- Joins the fixed end of a thin metal bellows to a valve's bonnet, vacuum-tight, and centres the plate that carries the drive.
- Heights count from the bonnet's top face.
- Bonnet: a nipple 13.95 mm outside and 4.5 mm high, round the stem's 11 mm hole.
- Bellows: 24 mm outside, 11 mm bore, 0.08 mm diaphragms. Its first diaphragm lies at 5.5 mm and is welded at its outer edge.
- Drive plate: 7 mm thick, lies on the bonnet, 30 mm hole.
- Vacuum is inside, air outside; the pressure on the bellows amounts to about 24 N.
- The weld to the bonnet must face the vacuum, so that no gap behind it gives off gas.
- Baked at up to 200 °C. One per valve, 500 a year.

The hard part is welding a 0.08 mm diaphragm to a solid ring. So the top edge is undercut by a groove 1.5 mm wide and 1.5 mm deep, which leaves a lip 0.8 mm thick. The lip heats up with the diaphragm, where a solid edge would draw the heat away.

The ring is turned from 316L, the same steel as the bellows. Its 14 mm bore slips over the nipple. A counterbore, 19 mm wide and 1 mm deep, brings the ring's inner edge level with the nipple's top. The two are welded there from the vacuum side, and the bead stays below the bellows. This weld must come before the one to the bellows, whose first diaphragm reaches in to 11 mm and covers the seam.

At the foot, a pilot of 29.95 mm, 2.5 mm high, centres the drive plate. Above it the ring is 24 mm across, like the bellows.

The part in build123d (millimetres):

```python
"""Bonnet ring. Lower end of the bellows, with a weld lip; its pilot centres the drive plate."""

from build123d import *

FIT = 0.05
NIPPLE_D = 14
NIPPLE_H = 4.5
BELLOWS_D = 24
RING_H, LIP_T, LIP_GROOVE = 5.5, 0.8, 1.5
PILOT_D, PILOT_H, WELD_ROOM_D = 30, 2.5, 19
ON = (Align.CENTER, Align.CENTER, Align.MIN)
CUT = Mode.SUBTRACT


def turned(*outline):
    """A solid of revolution about z, from (diameter, height) corners."""
    with BuildPart() as p:
        with BuildSketch(Plane.XZ):
            Polygon(*[(d / 2, z) for d, z in outline], align=None)
        revolve()
    return p.part


def ring(outer, bore, height, z=0):
    return turned((bore, z), (outer, z), (outer, z + height), (bore, z + height))


with BuildPart() as p:
    Cylinder((PILOT_D - FIT) / 2, PILOT_H, align=ON)
    Cylinder(BELLOWS_D / 2, RING_H, align=ON)
    add(ring(BELLOWS_D, BELLOWS_D - 2 * LIP_GROOVE, -LIP_GROOVE, RING_H - LIP_T), mode=CUT)
    with Locations((0, 0, RING_H)):
        CounterBoreHole(NIPPLE_D / 2, WELD_ROOM_D / 2, RING_H - NIPPLE_H)

result = p.part
```
